Four booms spread a satellite's sail. Each is a pair of mirrored strips, joined back to back along a flat lower part. Design one strip; eight a year. x counts from the root screws, z from the lower edge.

- It winds flat on a hub of 20 mm radius, between flanges 35.8 mm apart, and must push itself straight again. Four double booms, 2.2 m each, share a round track of 44.6 mm and may coil to 65 mm.
- Two M2 screws at each end, at z = 2.3 and 6.7. The tip's are at x = 2239, in a post 6 mm across that rises past the flat part, which is 9 mm high.
- Run out, it carries 0.5 N along its length.
- At x = 30.6 a roller of 8 mm stands with its near side 4.35 mm outside the joint plane. The open strip may touch it but mustn't be bent by it.
- Vacuum, -40 to 70 °C.

The strip must bend to 20 mm radius and come back. In 301 spring steel, 0.075 mm thick, the joined pair bears 193,000 × 0.075 / 20 ≈ 725 MPa, of 965 at yield. The flange, flattened as well, sees an estimated 840. Four booms then coil to 61 mm.

Flat, it is 35 mm high. Above the 9 mm flat part, a flange curves outward at 17.5 mm radius through 85° and gives the open boom its stiffness. Cold, the strip would spring back flat, so the curl is heat-set for 4 hours at 480 °C on a form of 12 mm radius. About two thirds of the bend stays.

Near the root the flange is trimmed to a flat height of 21.5. Open, it spreads 4.33 mm there, level with the roller at 4.35, so at most it touches lightly. From x = 45 to 105 it widens to the full height. Its first edge slopes at 45°, so that a roller can climb on. At the tip the flange ends 1 mm before the post, and only the flat tongue goes on. All four screw holes are 2.4 mm.

The part in CadQuery (millimetres):

```python
"""Outer boom strip."""

import math
import cadquery as cq

CLEARANCE = {2: 2.4, 2.5: 2.9, 3: 3.4}
TRAVEL = 2200
STRIP_T = 0.075  # on the hub the ridge bears 725 MPa and a flange 840, of 965 at yield
BOOM_FLAT = 35  # height when flattened on the spool
RIDGE = 9
FLANGE_R = 17.5
ROOT_END = -3  # places along a boom count from its root screws, where the flanges begin
ROOT_FLAT = 21.5  # flat height near the root, where the flange is trimmed to pass the roller open
TAPER = (45, 105)
BOOM_SCREW_Z = (2.3, 6.7)
TIP_STOWED = 39
TIP = TIP_STOWED + TRAVEL
TONGUE = (4, 3)  # bare ridge before and beyond the standoff's axis

FLANGE_ARC = math.degrees((BOOM_FLAT - RIDGE) / (FLANGE_R + STRIP_T / 2))
ROOT_ARC = math.degrees((ROOT_FLAT - RIDGE) / (FLANGE_R + STRIP_T / 2))

side = 1

centre = (side * (FLANGE_R + STRIP_T), RIDGE)


def on_flange(radius, angle):
    a = math.radians(angle)
    return (centre[0] - side * radius * math.cos(a), RIDGE + radius * math.sin(a))


middle = (FLANGE_ARC + ROOT_ARC) / 2
half = (FLANGE_R + STRIP_T / 2) * math.sin(math.radians(FLANGE_ARC - ROOT_ARC) / 2)

strip = (
    cq.Workplane("YZ", origin=(ROOT_END, 0, 0))
    .moveTo(0, RIDGE)
    .lineTo(0, 0)
    .lineTo(side * STRIP_T, 0)
    .lineTo(side * STRIP_T, RIDGE)
    .threePointArc(on_flange(FLANGE_R, FLANGE_ARC / 2), on_flange(FLANGE_R, FLANGE_ARC))
    .lineTo(*on_flange(FLANGE_R + STRIP_T, FLANGE_ARC))
    .threePointArc(on_flange(FLANGE_R + STRIP_T, FLANGE_ARC / 2), (0, RIDGE))
    .close()
    .extrude(TIP + TONGUE[1] - ROOT_END)
)

# the root's taper
normal = (0, -math.cos(math.radians(middle)), side * math.sin(math.radians(middle)))
root_taper = (
    cq.Workplane(cq.Plane(
        origin=(0, *on_flange(FLANGE_R, middle)),
        xDir=(side, 0, 0),
        normal=cq.Vector(*normal) * side,
    ))
    .polyline([
        (side * x, y)
        for x, y in (
            (ROOT_END, -half),
            (TAPER[0], -half),
            (TAPER[1], half),
            (TAPER[1], 2 * half),
            (ROOT_END, 2 * half),
        )
    ])
    .close()
    .extrude(half, both=True)
)

# the flange's first edge rises at 45 degrees, so that a roller climbs on to it
first_edge = (
    cq.Workplane("XZ")
    .polyline([(ROOT_END, RIDGE), (0, RIDGE), (BOOM_FLAT - RIDGE, BOOM_FLAT), (ROOT_END, BOOM_FLAT)])
    .close()
    .extrude(BOOM_FLAT, both=True)
)

tongue = cq.Workplane("XY", origin=(TIP - TONGUE[0], 0, RIDGE)).box(
    BOOM_FLAT, 2 * BOOM_FLAT, BOOM_FLAT, centered=(False, True, False)
)

screw_holes = (
    cq.Workplane("XZ", origin=(0, 1, 0))
    .pushPoints([(x, z) for x in (0, TIP) for z in BOOM_SCREW_Z])
    .circle(CLEARANCE[2] / 2)
    .extrude(2)
)

result = strip.cut(root_taper).cut(first_edge).cut(tongue).cut(screw_holes)
```
